Tenants switch their breaker through a hole in an outdoor steel cover. A frame surrounds the hole; this part is the hinged lid that keeps rain off the handle.

Datum (mm): x from the handle's middle, y up from the meter's centre line, z forward from the cover.

- The frame's front is at z = 7 and its upper edge at y = 2. A rain rim on it, 52.5 x 74.5 outside, is centred at y = -42 and rises to z = 10.5.
- The handle, 28 wide, swings between y = -54 and -30 and reaches z = 17.
- Hinge: two seats in the frame, 12 wide at x = ±18.5, open toward the cover, for a 4 pin on the axis y = 7, z = 4.5.
- A spring catch 25 wide stands just below the lower edge and hooks over it with a barb 10 wide, whose underside is at z = 11.8 and whose nose is at y = -105.2.
- A padlock eye, 18 wide, stands at y = -95.75 to -94.25 and rises to z = 24.
- Open at least 110° and fall shut by itself.
- 9,000 a year, in sun and rain.

I mould the lid in one piece with its hinge, in flame-retardant polycarbonate with 2 mm walls. The grade must be UV-stabilised, or the sun makes it brittle. It is 58 mm wide and its inner roof lies at z = 21, 4 mm over the handle. The skirt drops over the frame's rim, so water that runs down the lid can't get in.

Below the handle the front slopes down to a flat tab at z = 11.5. The lower edge there, at y = -106, is left square and, less its draft, gives the catch 0.7 mm to hold. The tab's slot for the padlock eye is 21 x 5 mm. It sits low, with 2.75 mm under the eye, because the slot climbs toward the eye as the lid swings.

Two 4 mm bars, each between a pair of cheeks, go into the frame's seats from behind, and the cover then shuts them in. The cheeks' round ends bear on the cover. Their sloping flats land on it at about 130° and stop the lid there.

CAD program (CadQuery, mm):

```python
"""Rain lid. Each hinge bar joins two cheeks, whose round ends bear on the load cover."""

from math import cos, radians, sin, tan
import cadquery as cq

SIDES = (-1, 1)
DRAFT = 1
RIB_DRAFT = 0.5
ROOT = 0.7
CELL_R = 1
RAIN_WALL = 2
RAIN_DRAFT = 3
RAIN_EDGE = 1.2
RAIN_ROOT = 0.5
FRAME_TOP = 2
FRAME_H = 7
LID_W, LID_TOP, LID_KNEE, LID_FOOT, LID_FOOT_W, LID_H = 58, -1.5, -89, -106, 44, 23
LID_BROW, LID_CHIN, LID_TAB_H = -69.5, -91, 11.5
HINGE_Y = 7
HINGE_Z = 4.5
HINGE_BAR = 4
HINGE_PLAY = 0.15
KNUCKLE_SPAN = 37
KNUCKLE_W = 12
KNUCKLE_PLAY = 0.3
CHEEK_T, CHEEK_H, CHEEK_SLOPE = 2.4, 21.5, 37
KNUCKLE_X = (-KNUCKLE_SPAN / 2, KNUCKLE_SPAN / 2)
CATCH_BARB_W = 10
LID_SLOT = (21, 5)
LID_SLOT_Y = -96


def polar(radius, angle):
    return radius * cos(radians(angle)), radius * sin(radians(angle))


def shield(width, top, knee, foot, foot_width, inset=0):
    """Outline of the lid."""
    half = [(foot_width / 2, foot), (width / 2, knee), (width / 2, top)]
    shape = (
        cq.Workplane("XY", origin=(0, 0, FRAME_H))
        .polyline(half + [(-x, y) for x, y in reversed(half)])
        .close()
    )
    return shape.offset2D(-inset, "intersection") if inset else shape


def lid_shell(wall=0):
    """The lid's outside, or the room behind its wall."""
    chin = (
        cq.Workplane("YZ")
        .polyline([
            (LID_BROW + wall / 4, LID_H - wall),
            (LID_CHIN + wall / 4, LID_TAB_H - wall),
            (LID_FOOT, LID_TAB_H - wall),
            (LID_FOOT, LID_H - wall),
        ])
        .close()
        .extrude(LID_W / 2, both=True)
    )
    return (
        shield(LID_W, LID_TOP, LID_KNEE, LID_FOOT, LID_FOOT_W, wall)
        .extrude(LID_H - wall - FRAME_H, taper=RAIN_DRAFT)
        .cut(chin)
        .edges("not <Z")
        .fillet(ROOT if wall else RAIN_EDGE)
    )


def cheek_back():
    """The rear edge of the lid's cheeks in (y, z), from the lid to the hinge's level."""
    return [(LID_TOP - RAIN_EDGE, FRAME_H), (FRAME_TOP + KNUCKLE_PLAY, FRAME_H), (HINGE_Y - HINGE_Z + HINGE_PLAY, HINGE_Z)]


radius, apart = HINGE_Z - HINGE_PLAY, KNUCKLE_W + CHEEK_T + 2 * KNUCKLE_PLAY

# a cheek thins up and down from the hinge's level
dy, dz = polar(radius, CHEEK_SLOPE)
crest = (HINGE_Y + dy, HINGE_Z + dz)
side = [(CHEEK_T / 2 - abs(z - HINGE_Z) * tan(radians(RIB_DRAFT)), z) for z in (-1, HINGE_Z, LID_H)]
taper = (
    cq.Workplane("XZ")
    .polyline(side + [(-half, z) for half, z in reversed(side)])
    .close()
    .extrude(LID_H, both=True)
)
cheek = (
    cq.Workplane("YZ")
    .polyline([crest, (LID_TOP, CHEEK_H), (LID_TOP - RAIN_WALL, CHEEK_H), *cheek_back()])
    .threePointArc((HINGE_Y, HINGE_PLAY), crest)
    .close()
    .extrude(CHEEK_T, both=True)
    .intersect(taper)
)

lid = lid_shell()
for x in KNUCKLE_X:
    for i in SIDES:
        lid = lid.union(cheek.translate((x + i * apart / 2, 0, 0)))

# the corners along z between the cheeks and the lid's upper wall, but for the two outermost
reach = KNUCKLE_SPAN / 2 + apart / 2
middle = (FRAME_H + CHEEK_H) / 2
lid = lid.edges(
    cq.selectors.BoxSelector((-reach, LID_TOP - 1, middle - 1), (reach, LID_TOP, middle + 1))
).fillet(RAIN_ROOT)

for x in KNUCKLE_X:
    bar = cq.Workplane("YZ", origin=(x - apart / 2, HINGE_Y, HINGE_Z)).circle(HINGE_BAR / 2).extrude(apart)
    lid = lid.union(bar)

# a square edge for the catch
catch = (
    cq.Workplane("XY", origin=(0, LID_FOOT + RAIN_WALL / 2, FRAME_H))
    .rect(CATCH_BARB_W + 2, RAIN_WALL)
    .extrude(LID_TAB_H - FRAME_H, taper=DRAFT)
)
slot = (
    cq.Workplane("YX", origin=(0, LID_SLOT_Y, LID_TAB_H))
    .placeSketch(cq.Sketch().rect(LID_SLOT[1], LID_SLOT[0]).vertices().fillet(CELL_R))
    .extrude(RAIN_WALL, taper=DRAFT)
)
result = lid.union(catch).cut(lid_shell(RAIN_WALL)).cut(slot)
```
